Two hydraulic cylinders stand between the steel cheeks of a robot's shoulder, each on a 12 mm pin through a spherical rod end. We need the bushes that carry the pins, one at each end of a pin.

Datum is the cheek's inner face. The cheek is 22 mm thick with a 20 mm hole. The rod end's ball is 16 mm wide and centred 36 mm from the datum; its housing is 12 mm wide and 32 mm across, and must be free to tilt by a few degrees. The pin measures 11.96 mm; it is pushed in from outside and has to come out again for service.

The stronger cylinder loads its pin with up to 6.4 kN, half of it on each bush. Twenty-four a year.

The cheeks are 72 mm apart but the ball is only 16 mm wide. A bare 12 mm pin across that gap would see 6,400 x 72 / 4 = 115 N m, or about 680 MPa. So the bush reaches inward and supports the pin right beside the ball.

Its collar is 27.85 mm long, which leaves 0.15 mm to the ball. It is 26 mm across, and stops 2 mm short of the rod end's housing, so that can tilt. The spigot fills the cheek's 22 mm and is 20.03 mm in diameter for a press fit. It goes in from inside until the collar seats, and the bush stays put when the pin is drawn. Pressing it in closes the 12 mm bore by about 0.015 mm, which still leaves the pin some 0.025 mm of play.

The pin's load now bends the bush. At the cheek's face, 3.2 kN x 28 mm on a 20 mm section with a 12 mm bore gives about 130 MPa, so I turn it from C45.

The model, in CadQuery:

```python
"""Base spacer. Pressed into a cheek from inside, it carries the pin right up to the rod end. z = 0 on the cheek's inner face."""

import cadquery as cq

LEAD_IN = 0.5
PRESS_FIT = 0.03
CHEEK_IN, CHEEK_T = 36, 22
BASE_BUSH = 20


class B32:
    """One size of cylinder; rod ends are ISO 12240-4, series K."""
    pin = 12
    eye_w = 16


start = B32.eye_w / 2 + 0.15 - CHEEK_IN

result = (
    cq.Workplane("XY")
    .circle((BASE_BUSH + 6) / 2)
    .extrude(start)
    .faces(">Z").edges().chamfer(LEAD_IN)
    .faces(">Z").workplane()
    .circle((BASE_BUSH + PRESS_FIT) / 2)
    .extrude(CHEEK_T)
    .faces(">Z").workplane()
    .hole(B32.pin)
    .faces("<Z or >Z").edges().chamfer(LEAD_IN)
)
```
